An earthed base carries a three-pole, 400 A disconnector in a dry indoor panel. Datum: its centre, x across, y up the panel.
- Panel: four M8 bolts at x ±115, y ±165.
- Nine porcelain insulators, feet 67 x 39 mm, at x -85, 0, 85 and y 120, 15, -107. Each has two M5 screws, 25 mm either side of its centre in x, reaching 7 mm below the seat and undone from the front.
- Behind each insulator, two M5 screw heads, 8 mm either side of its centre in y, are tightened from the back on the bench.
- Shaft brackets: M5 screws at x -107.5 and 61.1, y 64.5 and 91.5.
- Two links with pins, 14 mm wide, at x ±42.5; they pass 1.4 mm above the seats near y 115.
- Earth lug: M10.
- Lift at one insulator: 650 N.
- Limits: 300 x 420 mm, 2.5 kg.
- Volume: 3,000 a year.

The base must hold 22 screws clear of the panel and stay under 2.5 kg. A flat 6 mm plate would weigh 264 × 364 × 6 × 7.85e-6 = 4.5 kg, so I draw a tray from 2 mm DC01 sheet, about 1.5 kg. It is 14 mm deep, which leaves 7 mm behind the screw ends.

Three channels, 25 mm wide and 3 mm deep, stiffen it under the poles. Each insulator bridges its channel and rests on flat metal at both sides. The channel walls slope at 40° and no inside bend is under 2 mm, one sheet thickness, so the steel draws without cracking.

Windows 14 mm wide in the channel floors let a screwdriver reach the contact screws. Two slots, 16 x 82 mm, give the links room.

Two millimetres holds only 2.5 turns of M5 thread, so 6.4 mm holes take press-in nuts. All holes are pierced after drawing, which keeps their positions true. Zinc plating follows. There are two 10.5 mm earth holes and six spare 6 mm holes.

The part in build123d (millimetres):

```python
"""Base."""

from math import radians, tan
from build123d import *

STEEL_T = 3
PLAY = 0.2
SUPPORT_WASHER_T = 1.5
CLINCH_HOLE = 6.4
BASE_W, BASE_L, BASE_H, BASE_T, BASE_R = 264, 364, 14, 2, 20
LIP, LIP_R, RIM_R = 4, 3, 6
MOUNT_X, MOUNT_Y, MOUNT_D = 230, 330, 9  # four M8 panel bolts
EARTH_X, EARTH_Y, EARTH_D = 110, -54, 10.5  # M10 earth bolt
SPARE_Y, SPARE_D = -135, 6
CHANNEL_L, CHANNEL_W, CHANNEL_H, CHANNEL_SLOPE, CHANNEL_R = 330, 25, 3, 40, 2
WINDOW_W, WINDOW_L, WINDOW_YS = 14, 60, (122, 22, -122)
CRANK_SLOT_W, CRANK_SLOT_L = 16, 82
PITCH = 85
POLES = (-PITCH, 0, PITCH)
JAW_Y, POST_Y, CLIP_Y = ROWS = 120, 15, -107
EAR_PITCH = 50
BLADE_T = 4
LUG_X = -BLADE_T / 2 - STEEL_T
SHAFT = Vector(78, 30)
LINK_XS = [x + LUG_X + PITCH / 2 for x in POLES[:2]]
CRANK_XS = [x + STEEL_T + PLAY for x in LINK_XS]
BRACKET_XS = (-123, CRANK_XS[1] + STEEL_T + SUPPORT_WASHER_T + 2 * PLAY)
BRACKET_SCREW = 15.5
BRACKET_PITCH = 27
EAR_SCREWS = [(x + s * EAR_PITCH / 2, y) for y in ROWS for x in POLES for s in (-1, 1)]
BRACKET_SCREWS = [(x + BRACKET_SCREW, SHAFT.X + s * BRACKET_PITCH / 2) for x in BRACKET_XS for s in (-1, 1)]
BASE_HOLES = ([(s * MOUNT_X / 2, t * MOUNT_Y / 2, MOUNT_D) for s in (-1, 1) for t in (-1, 1)]
              + [(s * EARTH_X, EARTH_Y, EARTH_D) for s in (-1, 1)]
              + [(x, SPARE_Y, SPARE_D) for x, y in EAR_SCREWS if y == CLIP_Y]
              + [(x, y, CLINCH_HOLE) for x, y in EAR_SCREWS + BRACKET_SCREWS])  # with clinch nuts under the tray
BASE_SLOTS = ([(x, y, WINDOW_W, WINDOW_L) for x in POLES for y in WINDOW_YS]
              + [(s * PITCH / 2, SHAFT.X, CRANK_SLOT_W, CRANK_SLOT_L) for s in (-1, 1)])
DOWN = (Align.CENTER, Align.CENTER, Align.MAX)


def tray_form(inset):
    """All that lies under the tray's upper face (inset 0) or under its lower face (inset BASE_T)."""
    top, lip = BASE_H - inset, BASE_T - inset
    wider = 2 * inset * tan(radians(CHANNEL_SLOPE / 2))
    with BuildPart() as form:
        with Locations((0, 0, lip)):
            Box(BASE_W + 60, BASE_L + 60, 20 + lip, align=DOWN)
        with BuildSketch(Plane.XY.offset(lip)):
            RectangleRounded(BASE_W - 2 * (LIP + inset), BASE_L - 2 * (LIP + inset), BASE_R - LIP - inset)
        extrude(amount=top - lip)
        fillet(form.edges().group_by(Axis.Z)[-1], RIM_R - inset)
        fillet(form.faces().filter_by(Plane.XY).sort_by(Axis.Z)[1].inner_wires()[0].edges(), LIP_R + inset)
        with BuildSketch(Plane.XY.offset(top)):
            with GridLocations(PITCH, 0, len(POLES), 1):
                SlotOverall(CHANNEL_L + wider, CHANNEL_W + wider, rotation=90)
        extrude(amount=-CHANNEL_H, taper=90 - CHANNEL_SLOPE, mode=Mode.SUBTRACT)
        fillet(form.faces().filter_by(Plane.XY).sort_by(Axis.Z)[-1].inner_wires().edges(), CHANNEL_R + BASE_T - inset)
        fillet(form.faces().filter_by(Plane.XY).group_by(Axis.Z)[-2].edges(), CHANNEL_R + inset)
    return form.part


upper, lower = tray_form(0), tray_form(BASE_T)
with BuildPart() as base:
    with BuildSketch():
        RectangleRounded(BASE_W, BASE_L, BASE_R)
        for x, y, d in BASE_HOLES:
            with Locations((x, y)):
                Circle(d / 2, mode=Mode.SUBTRACT)
        for x, y, w, length in BASE_SLOTS:
            with Locations((x, y)):
                SlotOverall(length, w, rotation=90, mode=Mode.SUBTRACT)
    extrude(amount=BASE_H + 1)
    add(upper, mode=Mode.INTERSECT)
    add(lower, mode=Mode.SUBTRACT)

result = base.part
```
